Needed: the receiving aerial for a toy that floats low in a pool and is steered at 2.4 GHz from up to 30 m away. Water blocks this band, so as much of the aerial as possible belongs above the waterline, which lies 14 mm above the top of the circuit board.

- Connects to the board through a plated 1 mm hole; the board is 1 mm thick, and the floor under it lies 2 mm below.
- Measured from that hole, a dry, hollow mast leaves room for 2 mm forward and aft, 1.2 mm to one side, 12 mm to the other, and 19.8 mm above the board. The walls close in by 0.16 mm toward the top.
- The mast is lowered over the aerial from above and must not touch it.
- No load but its own weight and knocks.
- Production is 50,000 a year, and cost counts.

A quarter wave at 2.44 GHz is 300 / 2.44 / 4 = 30.7 mm, and a plain wire works best a few per cent shorter. The mast is only 19.8 mm high, so a straight wire doesn't fit.

I bend it once. It rises 19 mm above the board and then runs 11 mm toward the roomy side, with a bend of 2 mm radius. Along its middle that makes 19 + 11 - 0.9 = 29.1 mm. The level run lies 5 mm above the waterline. It clears the mast's ceiling by 0.4 mm and its end wall by about 0.8 mm.

The wire is 0.8 mm copper: it solders directly, slips into the 1 mm hole and is stiff enough to stand alone once it is soldered. It reaches 1 mm below the board for the solder joint. Cutting and one bend make the part. Nothing on it sets its height or direction in the hole, though, and with 0.2 mm of play in 1 mm of board it can lean by over 3 mm at the top, where the mast leaves 1.4 mm forward and aft. So a jig on the board must hold it at its height, upright and in line with the mast until the solder is hard.

CAD program (CadQuery, mm):

```python
"""Aerial. The board's top is z = 0."""

import cadquery as cq

BOARD_T = 1
BOARD_Z = 28
AERIAL_D = 0.8
AERIAL_BEND = 2
AERIAL_TOP = 48
AERIAL_RUN = 11
AERIAL_TAIL = 1

top = AERIAL_TOP - BOARD_Z - BOARD_T
path = (
    cq.Workplane("YZ")
    .moveTo(0, -BOARD_T - AERIAL_TAIL)
    .lineTo(0, top - AERIAL_BEND)
    .tangentArcPoint((AERIAL_BEND, top), relative=False)
    .lineTo(AERIAL_RUN, top)
)
result = (
    cq.Workplane("XY")
    .workplane(offset=-BOARD_T - AERIAL_TAIL)
    .circle(AERIAL_D / 2)
    .sweep(path)
)
```
